The search table of our mask aligner slides along y on a saddle and must stop after 20 mm each way. Two stops on the saddle are already fixed. What is missing is the piece on the table that runs between them.

Measure from the table's left side face, its underside, and the middle of the travel. The stops' faces lie at y = ±29. They cover 1 to 12 mm out from the side face and reach 10 mm above the underside. The table's side is solid only from 7.5 to 13 mm above the underside, because a guide channel opens below. It has two M3 threads there, 6 mm deep, at y = ±4.5 and 10.2 mm up. Inside the channel, a lip of the saddle comes within 0.5 mm of the side face, and the saddle's top is 1 mm below the table.

With the table unclamped, the mask's air cylinder can drive it against a stop with 39 N. Thirty a year, for a clean room.

A plain block is enough: 18 mm long, 12 deep and 13 high, milled from 6061 bar. The length follows from the stops: 58 mm between their faces, less 40 mm of travel.

The table offers only a 5.5 mm strip to screw to, but the stops stand mostly below it. So the block hangs down to the level of the table's underside and meets each stop over 11 x 10 mm. At 39 N that is 0.35 MPa, which aluminium doesn't notice. Its back is flat and stays in the plane of the table's side, so it passes the saddle's lip with 0.5 mm to spare.

The blow lands about 6.5 mm out from the seat and tries to swing the block off. The far screw, 13.5 mm from the edge that it would pivot on, holds that with 39 x 6.5 / 13.5 = 19 N. Two M3 screws through plain 3.4 mm holes are ample.

The model, in FreeCAD:

```python
"""Scan dog."""

import FreeCAD as App
import Part
from FreeCAD import Vector

CLEARANCE = {3: 3.4, 4: 4.5, 5: 5.5, 6: 6.6, 8: 9}
SLIDE_T = 13
SCAN_STOP_L = 18
SCAN_STOP_SCREWS = (-4.5, 4.5)
SCAN_DOG_SCREWS = [(y, 10.2) for y in SCAN_STOP_SCREWS]

part = Part.makeBox(12, SCAN_STOP_L, SLIDE_T, Vector(-12, -SCAN_STOP_L / 2, 0))

# Clearance holes for screws
for y, z in SCAN_DOG_SCREWS:
    part = part.cut(Part.makeCylinder(CLEARANCE[3] / 2, 12, Vector(-12, y, z), Vector(1, 0, 0)))

result = part
Part.show(result)
```
